Needed: 800 a year of a short shaft that passes a robot's last drive from a mitre gear to a spur gear, two in each wrist. Distances are from the point where its axis crosses the mating mitre gear's axis.
- Mitre gear at 14.3 to 30, bore 12, keyway 4.
- Ball bearings 12 × 28 × 8 at 31 to 39 and 63 to 71, with room for a 1 mm shim beside each.
- Spur gear at 72 to 86, bore 12.02, keyway 4. It slides on by hand, and has to be kept on.
- The shaft must stay 8 mm off the crossing, and a cover closes the space at 92.
- The sleeve round it has a 24 mm bore between the bearings.
- It turns at 4,600 rpm with up to 4.6 N·m, in grease.

The bearings and the mitre gear have a 12 mm bore and the spur gear 12.02, so the shaft is 12.01 mm at both ends: a light press fit for the first three, while the spur gear still slides on. Between the bearings it swells to 15 mm for 24 mm of length. Both inner rings seat against that collar, which fixes the shaft endways and still clears the sleeve.

Each gear gets a keyseat 12 mm long and 2.5 deep. Taking 9.5 mm as the sound diameter there, 4.6 N·m gives about 27 MPa, easy for C45. The shaft is turned, and its journals are ground for the bearing fits.

A circlip groove outside each gear keeps it on. The ends stand at 11.5 and 89 mm, just far enough past the grooves to leave a land of 1.6 mm or more, and 3 mm short of the cover.

The model, in CadQuery:

```python
"""Cross shaft. The two gear axes cross at the origin, and distances from there run toward -z."""

import cadquery as cq

PRESS = 0.01
LEAD_IN = 0.5

ROD_KEY = dict(w=4, length=12, in_shaft=2.5)  # DIN 6885
ROD_CLIP = dict(thick=1, groove=11.5)  # DIN 471
CLIP_PLAY = 0.1


def clip_groove(clip, z):
    """The diameter and both flanks of the groove for a circlip that stands on z."""
    return clip["groove"], z - CLIP_PLAY / 2, z + clip["thick"] + CLIP_PLAY / 2


def ring(d0, d1, z0, z1):
    return cq.Workplane("XY", origin=(0, 0, z0)).circle(d1 / 2).circle(d0 / 2).extrude(z1 - z0)


def journal(d, z0, z1):
    """A cylinder from z0 to z1 with a lead-in at both ends."""
    return cq.Workplane("XY", origin=(0, 0, z0)).circle(d / 2).extrude(z1 - z0).faces("<Z or >Z").edges().chamfer(LEAD_IN)


ROD_D = 12
MITRE_CLIP_Z, MITRE_SHAFT_END = -14.2, -11.5  # in front of a small mitre gear
CARTRIDGE_OUT = -71
CARTRIDGE_IN = -31
SPUR_OUT = -86
CHEEK_CLIP_Z = SPUR_OUT - ROD_CLIP["thick"]
CROSS_GROOVES = [clip_groove(ROD_CLIP, z) for z in (CHEEK_CLIP_Z, MITRE_CLIP_Z)]
CROSS_KEYS = (-79, -23)

part = journal(ROD_D + PRESS, SPUR_OUT - 3, MITRE_SHAFT_END).union(
    journal(15, CARTRIDGE_OUT + 8, CARTRIDGE_IN - 8)
)

for d, z0, z1 in CROSS_GROOVES:
    part = part.cut(ring(d, d + 3, z0, z1))

keyseats = (
    cq.Workplane(cq.Plane(origin=(ROD_D / 2 - ROD_KEY["in_shaft"], 0, 0), xDir=(0, 0, 1), normal=(1, 0, 0)))
    .pushPoints([(z, 0) for z in CROSS_KEYS])
    .slot2D(ROD_KEY["length"], ROD_KEY["w"])
    .extrude(ROD_KEY["in_shaft"] + 1)
)

result = part.cut(keyseats)
```
